Design the left half of a toy robot's hollow head, which a child presses shut by hand without glue or screws. Places are from the head's crosswise axis, at the middle plane. The right half brings two 2.3 mm pegs with small crush ribs, 4 mm long, 13 mm from the axis at 100° and 200° up from the front. It also brings a latch loop 13 mm behind the axis and 2.5 mm up, whose crossbar starts 7.2 mm past the middle. A neck bar, 3.5 mm thick with small crush ribs, lies 2.2 mm behind and 12.2 mm below, and reaches 8.5 mm in. It sits on a post that comes up from below, 4.4 mm thick, and reaches 4 mm in. A visor of up to 15 mm radius ends 5 mm in front of the axis, and shows from 8 mm below to 9.4 mm above it. Its LED, 17 mm out, has its back at the same 5 mm. Two 1.4 mm leads leave at the lower rear. The head may be 100 mm wide overall. We make 100,000 a year.

Everything that this half meets arrives from the middle plane, so it's an ABS shell moulded with its main pull along the axis, toward the ear. The visor's window faces forward, and a slide forms it. A finger of the same slide reaches through to the back wall and forms the barb's catching face, which the main pull can't free.

The skin is a spindle with a 1.6 mm wall, 43.8 mm from the middle to the ear's tip. The raised crest is cored from inside so that it doesn't sink.

The peg sockets are 2.4 mm and the bar's is 3.6 mm. Each has a straight land of 2.8 mm where the crush ribs grip, a chamfered mouth and a tapered end. A ramped barb springs the loop aside and catches 0.6 mm of it, 7 mm in.

Ledges stand 0.25 mm behind the visor's edge at the seam, a gap that their draft closes by 24 mm out, and a fin 0.3 mm behind the LED, so closing the head locks both without fasteners. A half notch in the seam lets the leads out. A shallow groove along the outer seam hides small mismatches between the halves. The land on which the halves meet follows the head's raised outline, 0.5 mm inside it and somewhat more at its steps and grille. A round land would end at 16.3 mm radius, but the crest's core reaches 17.8 mm, so a slit 0.4 mm wide would open into the head over about 17 mm, broken only by the upper peg socket and the upper ledge. This land reaches at least 1.6 mm beyond the core. The right half's designer is asked for the same land, 0.2 mm high: without it, half the slit's width stays open.

CAD program (CadQuery, mm):

```python
"""Head left."""

import math
import cadquery as cq

DRAFT = 1.0
RIB_DRAFT = 0.6
LAND = 2.8  # the straight length of a seat that grips; the rest of it is drafted
SEAM, SEAM_DEPTH = 0.2, 0.5  # half the width of the groove along a seam, and its depth
NECK_Y = -12
HEAD_Y = -9.8
SPINDLE = [(-2, 16.76), (14, 15.9), (24, 14.1), (30, 12.1), (34, 10.2), (36.6, 8.6)]
EAR_X, EAR_R, HEAD_X = 39.2, 6.9, 43.8
HEAD_ROOM = [(-2, 15.16), (14, 14.3), (24, 12.4), (30, 10.3), (34, 8.4), (38, 5.8), (41, 2.7), (42, 0)]
BROW, BROW_Z = [(-2, 17.6), (14, 16.9), (24, 15.3), (31, 12.9), (35, 10.2), (36.8, 8)], 8
CHIN, CHIN_Z = [(-2, 17.5), (14, 16.7), (24, 14.9), (29, 13.3), (33, 11)], -10.4
LEAD_ANGLE, LEAD_W, LEAD_X = 226, 3.4, 2.6
CREST = [(18.7, 0.6, 0, 0), (19.5, 3.2, -27, 1), (20.4, 9.2, -38, 1)]  # each scale's radius, and the height, tilt and sag of its lower edge
CREST_FLANK = [(-9, 2), (-3, 5), (9, 11), (16, 14.4), (24, 15.6)]
CREST_FALL = [(-2, -0.1), (7, 0.4), (16.2, 2.5)]  # how far the scales sink toward the ears
MOUTH_ANGLE, MOUTH_X, MOUTH_W, MOUTH_R = -42, 12, 10, 17.6
VISOR_WINDOW = [(0, 9.4), (18, 8.2), (29, 5.2), (34.6, 0.4), (31, -4.4), (20, -8), (12, -7), (5, -3.9), (0, -3.3)]
VISOR_Y = 5
EYE_X = 17
EYE_Y = 6
EYE_Z = -0.5
HEAD_PEG_R, HEAD_PEGS, HEAD_PEG_D = 13, (100, 200), 2.4
BAR_Z, BAR_D, BAR_L, NECK_POST_X, NECK_POST_T = -12.2, 3.6, 17, 4, 4.4
LATCH_X, LATCH_Y, LATCH_Z = 7, -13, 2.5
LATCH_BARB, LATCH_BARB_W = 0.6, 2.4

YZ = cq.Plane.YZ()


def slope(angle):
    return math.tan(math.radians(angle))


def turns(corners):
    """Each corner with its radius, the directions into and out of it, and the angle that the outline turns there."""
    points = [cq.Vector(a, b, 0) for a, b, _ in corners]
    for k, (point, corner) in enumerate(zip(points, corners)):
        into, out = (point - points[k - 1]).normalized(), (points[(k + 1) % len(points)] - point).normalized()
        yield point, corner[2], into, out, math.atan2(into.cross(out).z, into.dot(out))


def inset(corners, by):
    """An anticlockwise outline, moved inward."""
    moved = []
    for point, radius, into, out, turn in turns(corners):
        point = point + cq.Vector(0, 0, 1).cross(into + out) * (by / (1 + into.dot(out)))
        moved.append((point.x, point.y, radius and max(radius - math.copysign(1, turn) * by, 0.3)))
    return moved


def outline(corners, z=0):
    """The wire round corners (x, y, radius)."""
    arcs, lift = [], cq.Vector(0, 0, z)
    for point, radius, into, out, turn in turns(corners):
        reach = radius * math.tan(abs(turn) / 2)
        arcs.append((point - into * reach + lift, into, point + out * reach + lift))
    edges = []
    for before, (start, way, end) in zip(arcs[-1:] + arcs, arcs):
        edges.append(cq.Edge.makeLine(before[2], start))
        if (end - start).Length > 1e-6:
            edges.append(cq.Edge.makeTangentArc(start, way, end))
    return cq.Wire.assembleEdges(edges)


def rectangle(x0, x1, y0, y1, radius=0):
    (x0, x1), (y0, y1) = sorted((x0, x1)), sorted((y0, y1))
    return [(x0, y0, radius), (x1, y0, radius), (x1, y1, radius), (x0, y1, radius)]


def drafted(corners, root, tip, plane=YZ, draft=RIB_DRAFT):
    """A prism along the plane's normal that has the outline at its tip and grows toward its root."""
    ends = [outline(inset(corners, -abs(tip - root) * slope(draft)), root), outline(corners, tip)]
    return cq.Workplane(obj=cq.Solid.makeLoft([wire.moved(cq.Location(plane)) for wire in ends], True))


def pin(at, d, root, tip, plane=YZ, draft=RIB_DRAFT):
    """A round pin along the plane's normal, d across at its tip."""
    length = abs(tip - root)
    (low, r0), (_, r1) = sorted([(root, d / 2 + length * slope(draft)), (tip, d / 2)])
    foot = cq.Vector(at[0], at[1], low)
    solid = cq.Solid.makeCone(r0, r1, length, foot) if draft else cq.Solid.makeCylinder(d / 2, length, foot)
    return cq.Workplane(obj=solid.moved(cq.Location(plane)))


def beyond(origin, normal):
    """All that lies on the normal's side of a plane."""
    return cq.Workplane(cq.Plane(origin, (0, 1, 0), normal)).box(200, 200, 100, centered=(True, True, False))


def outside(flank, by=0):
    """All that lies beyond a flank in x."""
    points = [(x - by, z) for z, x in flank]
    return (
        cq.Workplane("XZ", origin=(0, 150, 0))
        .spline(points)
        .hLine(80)
        .lineTo(points[0][0] + 80, points[0][1])
        .close()
        .extrude(300)
    )


def rounded_end(prism, rest, edge):
    """The prism cut off at a flank, with that edge rounded."""
    return prism.cut(rest).faces(">X").edges().fillet(edge)


def press_socket(at, d, mouth, floor, plane=YZ):
    """The hole for a peg, with a chamfered mouth."""
    land = mouth + LAND
    return (
        pin(at, d, mouth, land, plane, 0)
        .union(countersink(at, d, mouth, plane))
        .union(pin(at, d - 2 * (floor - land) * slope(2), land, floor, plane, 2))
    )


def countersink(at, d, mouth, plane=YZ):
    return pin(at, d, mouth - 0.1, mouth + 0.3, plane, 35)


def spindle(points):
    """A solid about x whose outline runs through the points (x, radius)."""
    profile = cq.Workplane("XY").spline(points)
    if points[-1][1]:
        profile = profile.lineTo(points[-1][0], 0)
    return profile.lineTo(points[0][0], 0).close().revolve(360, (0, 0, 0), (1, 0, 0))


def head_plate(points, z, side):
    """A raised plate on the head: what lies of a spindle above (1) or below (-1) a height."""
    return spindle(points).intersect(beyond((0, 0, z), (-slope(3), 0, side)))


def crest_side(radius, z, tilt, corner):
    """The outline of one of the crest's scales, seen from the side."""
    c, s = math.cos(math.radians(tilt)), math.sin(math.radians(tilt))
    up = z * c
    half = math.sqrt(radius**2 - up**2)
    start = (-half * c - up * s, -half * s + up * c)
    end = (half * c - up * s, half * s + up * c)
    top = (-radius * s, radius * c)
    return cq.Sketch().segment(start, end).arc(end, top, start).assemble().vertices().fillet(corner).reset()


def crest_scale(radius, z, tilt, sag, by):
    """One of the crest's overlapping scales. In front it ends in the visor's window, so that the face below stays smooth."""
    sections = []
    for (x, fall), droop in zip(CREST_FALL, (0, sag, 1.6 * sag)):
        side = crest_side(radius - fall, z + fall / 2 - droop, tilt, 4 - fall / 2)
        sections.append(side.moved(cq.Location(cq.Vector(0, 0, x))))
    plate = cq.Workplane("YZ").placeSketch(*sections).loft()
    return rounded_end(plate, outside(CREST_FLANK, by), 1.6).intersect(beyond((0, 0, 0), (0, 0, 1)))


def crest_room():
    """The crest is cored from inside."""
    return drafted([(-9.5, 9, 0), (9.5, 9, 0), (7.6, 15.4, 3), (0, 18.2, 12), (-7.6, 15.4, 3)], -1, 10, YZ, 2)


def radial(angle):
    """A section of the head whose first axis points outward at an angle from its front."""
    return cq.Plane((0, 0, 0), (0, math.cos(math.radians(angle)), math.sin(math.radians(angle))), (1, 0, 0))


def visor_window():
    """The opening for the visor, which a slide forms."""
    ends = []
    for y, grow in ((VISOR_Y + 0.5, 1), (VISOR_Y + 40, 1.09)):
        half = [(x * grow, z * (3 * grow - 2)) for x, z in VISOR_WINDOW]
        ends.append(
            cq.Workplane("XZ", origin=(0, y, 0))
            .spline(half, tangents=[(1, 0), (-1, 0)])
            .hLine(-6)
            .lineTo(half[0][0] - 6, half[0][1])
            .close()
            .val()
        )
    return cq.Workplane(obj=cq.Solid.makeLoft(ends, True))


def head_notches():
    """The openings along the seam, for the neck and for the lead."""
    neck = drafted(rectangle(NECK_Y - HEAD_Y - NECK_POST_T / 2 - 0.1, NECK_Y - HEAD_Y + NECK_POST_T / 2 + 0.1, -20, BAR_Z), -1, NECK_POST_X + 0.1, YZ, 3)
    return [neck, drafted(rectangle(13, 20, -LEAD_W / 2, LEAD_W / 2, 0.5), -1, LEAD_X, radial(LEAD_ANGLE), 3)]


def head_skin():
    skin = (
        cq.Workplane("XY")
        .spline(SPINDLE)
        .threePointArc((EAR_X - 0.9, EAR_R + 1.3), (EAR_X, EAR_R))
        .spline([(HEAD_X - 1.8, 4.4), (HEAD_X, 0)], tangents=[(1, -0.55), (0, -1)], includeCurrent=True)
        .lineTo(SPINDLE[0][0], 0)
        .close()
        .revolve(360, (0, 0, 0), (1, 0, 0))
        .union(head_plate(BROW, BROW_Z, 1))
        .union(head_plate(CHIN, CHIN_Z, -1))
    )
    for k, scale_sizes in enumerate(CREST):
        skin = skin.union(crest_scale(*scale_sizes, 0.08 * k))
    # The grille under the visor, with its three bars
    grille = drafted(rectangle(10, MOUTH_R, -MOUTH_W / 2, MOUTH_W / 2, 2.2), -2, MOUTH_X + 1, radial(MOUTH_ANGLE), DRAFT)
    skin = skin.union(rounded_end(grille, beyond((MOUTH_X, 0, 0), (1, 0, 0)), 2))
    for k in (-1, 0, 1):
        bar = drafted(rectangle(15, MOUTH_R + 0.6, 2.4 * k - 0.7, 2.4 * k + 0.7, 0.6), -2, MOUTH_X, radial(MOUTH_ANGLE), DRAFT)
        skin = skin.union(rounded_end(bar, beyond((MOUTH_X - 2.5, 0, 0), (1, 0, 0)), 0.5))
    return skin


def head_land():
    """The land on which the halves meet. It follows the raised crest, chin and grille, so that it closes the crest's core too."""
    land = pin((0, 0), 2 * (SPINDLE[0][1] - SEAM_DEPTH), 0, SEAM, YZ, 0)
    for radius, z, tilt, _ in CREST:
        side = crest_side(radius - CREST_FALL[0][1] - SEAM_DEPTH, z + SEAM_DEPTH, tilt, 4 - SEAM_DEPTH)
        scale = cq.Workplane("YZ").placeSketch(side).extrude(SEAM)
        land = land.union(scale.intersect(beyond((0, 0, 0), (0, 0, 1))))
    chin = pin((0, 0), 2 * (CHIN[0][1] - SEAM_DEPTH), 0, SEAM, YZ, 0)
    land = land.union(chin.intersect(beyond((0, 0, CHIN_Z - SEAM_DEPTH), (0, 0, -1))))
    return land.union(drafted(inset(rectangle(10, MOUTH_R, -MOUTH_W / 2, MOUTH_W / 2, 2.2), SEAM_DEPTH), 0, SEAM, radial(MOUTH_ANGLE), 0))


def latch_barb():
    """The left half's barb, with its ramp toward the seam."""
    crest = LATCH_Y + LATCH_BARB
    side = [(1.5, -15.5), (LATCH_X, -15.5), (LATCH_X, crest), (LATCH_X - 0.6, crest)]
    barb = cq.Workplane("XY", origin=(0, 0, -10)).polyline(side).close().extrude(20)
    return barb.intersect(drafted(rectangle(-20, 0, LATCH_Z - LATCH_BARB_W / 2 + 0.1, LATCH_Z + LATCH_BARB_W / 2 - 0.1), LATCH_X + 1, 1, YZ, DRAFT))


def head_blank():
    """A head half, lying on the right and still without the visor's window."""
    bar = (NECK_Y - HEAD_Y, BAR_Z)
    room = spindle(HEAD_ROOM).union(crest_room())
    # Ledges behind the visor, a fin behind the LED's flange, the socket of the neck's bar, posts
    for s in (1, -1):
        room = room.cut(drafted(rectangle(VISOR_Y - 1.3, VISOR_Y - 0.25, s * 11.6, s * 18), 30, 0))
    room = room.cut(drafted(rectangle(-2.5, EYE_Y - 1.3, EYE_Z - 2.7, EYE_Z - 1.5), 44, EYE_X - 2.5))
    room = room.cut(pin(bar, BAR_D + 2, 40, NECK_POST_X + 0.1))
    post = HEAD_PEG_D / 2 + 1
    for angle in HEAD_PEGS:
        room = room.cut(drafted(rectangle(HEAD_PEG_R - post, 20, -post, post, post - 0.05), 30, 0, radial(angle)))
    room = room.cut(latch_barb())

    half = head_skin().intersect(beyond((SEAM, 0, 0), (1, 0, 0))).union(head_land()).cut(room)
    for notch in head_notches():
        half = half.cut(notch)
    half = half.cut(press_socket(bar, BAR_D, NECK_POST_X + 0.1, BAR_L / 2 + 0.5))
    half = half.cut(pin(bar, 2.2, BAR_L / 2, 22, YZ, DRAFT))
    for angle in HEAD_PEGS:
        half = half.cut(press_socket((HEAD_PEG_R, 0), HEAD_PEG_D, 0, 11, radial(angle)))
    return half


result = head_blank().cut(visor_window()).mirror("YZ")
```
